Datum: x from the robot's centreline, y rearward from the neck's axis, which lies 10 mm behind the mast's middle, z up from the chassis plate.
- Job: locate two battery blocks, 13.2 kg together, which slide in from behind.
- Each block is 181 wide, 77 deep and 167 high. They stand on 4 mm pads and fill y = 32.5 to 187.
- A separate strap, 30 x 3 mm, runs over them. The box must hold its front end down, with the strap's upper face at z = 181. Its rear end is screwed elsewhere.
- Chassis: M5 threads at x = ±106, y = 54 and 104.
- Keep clear of rails from x = ±116, pillars of 16 mm at x = ±108, y = 135, and a deck edge at y = 28, z = 78 to 82.
- Loads: 20 N forward in a brake stop; the blocks' 130 N if the robot falls over.
- Indoor, dry. 200 a year.

The blocks need a front stop, two sides and something to hook the strap into, with the back left open. One piece of 2 mm mild steel, laser-cut and folded, does all of it without a weld.

The front wall and two sides make a U, 182.6 mm wide inside, which leaves 0.8 mm beside each flank of a block. The walls reach 72 mm up, enough to locate the blocks and still under the deck.

A 50 mm tongue runs up from the front wall to z = 191. Its slot is 32 x 5 mm with the upper edge at 181, so the strap pulls against the 10 mm of steel above it. If the robot falls over, about half of 130 N arrives there.

The feet fold outward, since the blocks fill the inside. They end at x = ±114, 2 mm short of the rails. The other walls start 4 mm up, so only the feet sit on the chassis. The 6.6 mm holes give the M5 screws room to set the box square.

The model, in CadQuery:

```python
"""Battery box."""

import cadquery as cq

CHASSIS_Z, CHASSIS_T = 65, 5
CHASSIS_TOP = CHASSIS_Z + CHASSIS_T
BATTERY = (181, 77, 167)
PAD = (30, 150, 4)
FOAM_T, FOAM_SQUEEZE = 10, 3  # under the strap
BATTERY_Z = CHASSIS_TOP + PAD[2]
BOX_T, BOX_W, BOX_Y, BOX_H, BOX_FOOT, BOX_SCREWS = 2, 186.6, (30, 186), 72, (42, 116), (106, (54, 104))
STRAP_T = 3
TONGUE_W = 50
CLEAR = {3: 3.4, 4: 4.5, 5: 5.5, 6: 6.6, 8: 9}


def both(points):
    return [(s * x, y) for x, y in points for s in (1, -1)]


BOX_HOLES = both([(BOX_SCREWS[0], y) for y in BOX_SCREWS[1]])
STRAP_Z = BATTERY_Z + BATTERY[2] + FOAM_T - FOAM_SQUEEZE

half, (front, back), lift, slot = BOX_W / 2, BOX_Y, 2 * BOX_T, STRAP_Z + STRAP_T - CHASSIS_TOP

inside = (
    cq.Workplane("XY", origin=(0, front + BOX_T, lift))
    .box(BOX_W - 2 * BOX_T, back - front - BOX_T, BOX_H - lift, centered=(True, False, False))
    .edges("|Z and <Y")
    .fillet(BOX_T)
)
walls = (
    cq.Workplane("XY", origin=(0, front, lift))
    .box(BOX_W, back - front, BOX_H - lift, centered=(True, False, False))
    .edges("|Z and <Y")
    .fillet(2 * BOX_T)
    .cut(inside)
)

foot_w, foot_l, foot_h = BOX_SCREWS[0] + 8 - (half - BOX_T), BOX_FOOT[1] - BOX_FOOT[0], 20
above_foot = (
    cq.Workplane("XY", origin=(half, BOX_FOOT[0], BOX_T))
    .box(foot_w - BOX_T, foot_l, foot_h - BOX_T, centered=False)
    .edges("<X and <Z")
    .fillet(BOX_T)
)
foot = (
    cq.Workplane("XY", origin=(half - BOX_T, BOX_FOOT[0], 0))
    .box(foot_w, foot_l, foot_h, centered=False)
    .edges("<X and <Z")
    .fillet(2 * BOX_T)
    .cut(above_foot)
)

# the tongue that holds the strap's front end down
strap_slot = cq.Workplane("XY", origin=(0, front, slot - STRAP_T - 2)).box(
    PAD[0] + 2, BOX_T, STRAP_T + 2, centered=(True, False, False)
)
tongue = (
    cq.Workplane("XY", origin=(0, front, BOX_H / 2 + 10))
    .box(TONGUE_W, BOX_T, slot - BOX_H / 2, centered=(True, False, False))
    .edges("|Y")
    .fillet(6)
    .cut(strap_slot)
)

holes = cq.Workplane("XY").pushPoints(BOX_HOLES).circle(CLEAR[6] / 2).extrude(BOX_T)

result = walls.union(foot).union(foot.mirror("YZ")).union(tongue).cut(holes)
```
